A servo motor's rotor turns at up to 6,000 rpm and is balanced by taking metal away at both ends of its magnet; this ring supplies that metal. It sits on a shaft seat of 7.96 mm diameter and 2.5 mm length, against a shoulder of 9.56 mm. The magnet, a ring 13 mm outside and 9.6 mm inside, ends 0.1 mm short of that shoulder. The whole rotor must slide through a 13.6 mm bore, and the nearest bearing is 4.3 mm from the shoulder. The maker needs 40,000 a year, for dry air and a warm motor.

Brass is the natural choice. It is heavy, drills cleanly and isn't magnetic; a steel ring this close to the magnet's end would short part of its flux from pole to pole. C360 turns quickly from bar, and the ring is parted off complete.

The outside is 13 mm, level with the magnet, so the metal lies as far out as the bore allows. The ring is 2.5 mm thick, the length of its seat, and weighs about 1.75 g. A hole 1 mm across and 1 mm deep at a radius of 5.2 mm takes out 6.7 mg, a correction of 35 mg mm, so there is ample metal for fine steps.

The 8 mm bore leaves 0.02 mm all round for glue. Bore and shoulder face are cut in one chucking, so the ring sits square. A 0.3 mm chamfer leads the bore on to the shaft, and another breaks the outer rim.

CAD program (FreeCAD, mm):

```python
"""Balance ring. z = 0 lies against the shoulder of the magnet's seat."""

import FreeCAD as App
import Part
from FreeCAD import Vector

EDGE = 0.3  # lead-in chamfers
MAGNET_T = 1.7
YOKE_D = 9.6
BALANCE_ID, BALANCE_T = 8, 2.5
MAGNET_OD = YOKE_D + 2 * MAGNET_T


def half_section(points):
    """The section of a round piece, from (diameter, z) pairs."""
    corners = [Vector(d / 2, 0, z) for d, z in points]
    return Part.Face(Part.makePolygon(corners + corners[:1]))


ring = half_section([(BALANCE_ID + 2 * EDGE, 0), (MAGNET_OD, 0), (MAGNET_OD, BALANCE_T - EDGE), (MAGNET_OD - 2 * EDGE, BALANCE_T),
                     (BALANCE_ID, BALANCE_T), (BALANCE_ID, EDGE)]).revolve(Vector(0, 0, 0), Vector(0, 0, 1), 360)

result = ring
Part.show(result)
```
